In a robot's turning wrist, this wheel takes the drive from the motor's pinion and passes it to the input sleeve of a hollow reducer. The pinion has 45 teeth of module 2 at 20°, is 20 mm wide, and runs 133 mm from the wheel's axis with its lower end level with the sleeve's face. The sleeve offers a spigot 72 mm across and 8 high, and six M6 threads on an 86 mm circle; above its face the chamber is 24 mm high and 224 across. The wheel carries 19 N m continuously and 47 at peak, reversing, at 1,530 rpm in semi-fluid grease. The pinion is lowered into mesh from above, blind. We need 100 a year, and the shop can't grind teeth.

The centre distance fixes the count: 133 mm at module 2 means 133 teeth in all, so 88 here. Peak tooth force is 47 N m / 0.088 m = 534 N.

Without a grinder, a gear hardened after cutting would keep its quench distortion. I use 42CrMo4 bar already tempered to 30 HRC, turn it, and finish-hob it from the 72 mm H7 bore, so the teeth run true to the seat. Flank pressure is estimated at 530 MPa at peak, of about 650 allowed.

The teeth are 18 mm wide. Inside them the wheel is recessed to a 10 mm web, which saves about 0.9 kg of spinning steel and sinks the 6 mm screw heads in an 8 mm pocket. The rim keeps 7.5 mm under the tooth roots. The upper tooth ends have a 1.5 mm chamfer, so the pinion finds its way in. A phosphate coat finishes it.

The model, in FreeCAD:

```python
"""Centre gear."""

import math
import FreeCAD as App
import Part
from FreeCAD import Vector

CLEAR = {3: 3.4, 4: 4.5, 6: 6.6, 8: 9, 10: 11}  # ISO 273 medium
LEAD_IN = 0.5
MODULE = 2
GEAR_TEETH = 88
BACKLASH = 0.1
PRESSURE_ANGLE = 20
GEAR_W = 18
GEAR_WEB = 10
GEAR_RIM = 156
GEAR_BORE = 72
GEAR_PCD = 86
ROOT_FILLET = 0.8
TOOTH_LEAD_IN = 1.5
Z = Vector(0, 0, 1)


def polar(r, angle, z=0):
    return Vector(r * math.cos(math.radians(angle)), r * math.sin(math.radians(angle)), z)


def ring_of(pcd, count, first, z):
    return [polar(pcd / 2, first + 360 * k / count, z) for k in range(count)]


def bore(part, points, way, d, depth, lead_in=0):
    """Cuts holes that start at these points and run along way."""
    tools = [Part.makeCylinder(d / 2, depth, p, way) for p in points]
    if lead_in:
        tools += [Part.makeCone(d / 2 + lead_in, d / 2, lead_in, p, way) for p in points]
    for tool in tools:
        part = part.cut(tool)
    return part


GEAR_HOLES = ring_of(GEAR_PCD, 6, 0, GEAR_WEB)


def gear_outline(teeth):
    """An involute wheel with a tooth on +x."""
    pitch = MODULE * teeth / 2
    base, root, tip = pitch * math.cos(math.radians(PRESSURE_ANGLE)), pitch - 1.25 * MODULE, pitch + MODULE

    def involute(r):
        a = math.acos(min(base / r, 1))
        return math.degrees(math.tan(a) - a)

    def half(r):
        return math.degrees((math.pi * MODULE - 2 * BACKLASH) / 4 / pitch) + involute(pitch) - involute(r)

    edges = []
    for k in range(teeth):
        mid = 360 * k / teeth
        rising = [polar(r, mid - half(r)) for r in (root, pitch, tip)]
        falling = [polar(r, mid + half(r)) for r in (tip, pitch, root)]
        following = polar(root, mid + 360 / teeth - half(root))
        edges += [
            Part.Arc(*rising).toShape(),
            Part.LineSegment(rising[-1], falling[0]).toShape(),
            Part.Arc(*falling).toShape(),
            Part.LineSegment(falling[-1], following).toShape(),
        ]
    return Part.Face(Part.Wire(edges))


def tooth_lead_in(part, teeth, z):
    """Chamfers the upper ends of the teeth at z, where they slide into mesh."""
    tip, c = MODULE * (teeth + 2) / 2, TOOTH_LEAD_IN
    cone = Part.makeCone(tip - c + z + 1, tip - c - 1, z + 2, Vector(0, 0, -1))
    # the cone's seam lies in a gap between two teeth
    return part.common(cone.rotated(Vector(0, 0, 0), Z, 180 / teeth))


gear = gear_outline(GEAR_TEETH).extrude(Z * GEAR_W)
gear = tooth_lead_in(gear, GEAR_TEETH, GEAR_W)
gear = bore(gear, [Vector(0, 0, GEAR_WEB)], Z, GEAR_RIM, GEAR_W)
rim_root = [
    e for e in gear.Edges
    if isinstance(e.Curve, Part.Circle)
    and abs(e.Curve.Radius - GEAR_RIM / 2) < 1e-4
    and abs(e.Curve.Center.z - GEAR_WEB) < 1e-4
]
gear = gear.makeFillet(ROOT_FILLET, rim_root)
gear = bore(gear, [Vector(0, 0, 0)], Z, GEAR_BORE, GEAR_WEB, LEAD_IN)
gear = bore(gear, GEAR_HOLES, -Z, CLEAR[6], GEAR_WEB)

result = gear
Part.show(result)
```
